- The wall around a mower's spinning blades: it keeps stones and clippings in and stiffens the flat deck sheet above.
- Datum: underside of the deck sheet, on the blade axis.
- Blade tips run on a 550 mm circle at 86 m/s. The blades' lower faces are 71 mm below the datum and their bolt heads 77 mm below.
- The deck sheet is 3 mm steel and 576 mm wide at the axis. Frame plates stand 310 mm to each side.
- The deck's hangers pass a push of up to 1.4 kN into the wall when the machine meets an obstacle.
- No opening to any side. It drags through wet grass and touches the ground at times.
- 500 a year.

The wall must stand close to the tips, reach below the bolt heads and have no gap. A plain hoop does all three. I cut a strip of 3 mm S235 about 1.8 m long by laser, roll it and weld the seam. That needs no press die, which 500 a year wouldn't repay.

The outside is 576 mm, flush with the deck sheet's sides. That leaves a bore of 570 mm and 10 mm of air beyond the tips. The height is 81 mm, so the rim lies 10 mm below the blades and 4 mm below the bolt heads, and meets a kerb before they do.

Welded under the sheet, the hoop also stiffens it where the hangers push. Both rims are broken by 0.3 mm, and the deck is powder-coated after welding. Whether 3 mm holds back every stone has to be shown by a thrown-object test.

CAD program (FreeCAD, mm):

```python
"""Deck ring. The origin is on the blade axis at the lower rim, z up; the underside of the deck sheet, the brief's datum, is at z = 81."""

import FreeCAD as App
import Part
from FreeCAD import Vector

EDGE_BREAK = 0.3  # on the cut edges of the large sheet pieces
CUT_Z = 80
DECK_D = 576
DECK_T = 3
DECK_Z = 154
RING_BOTTOM = CUT_Z - 10  # the ring is closed all round, and its rim lies below blades and bolts
RING_H = DECK_Z - DECK_T - RING_BOTTOM

ring = Part.makeCylinder(DECK_D / 2, RING_H)
ring = ring.cut(Part.makeCylinder(DECK_D / 2 - DECK_T, RING_H))
ring = ring.makeChamfer(EDGE_BREAK, [e for e in ring.Edges if isinstance(e.Curve, Part.Circle)])

result = ring
Part.show(result)
```
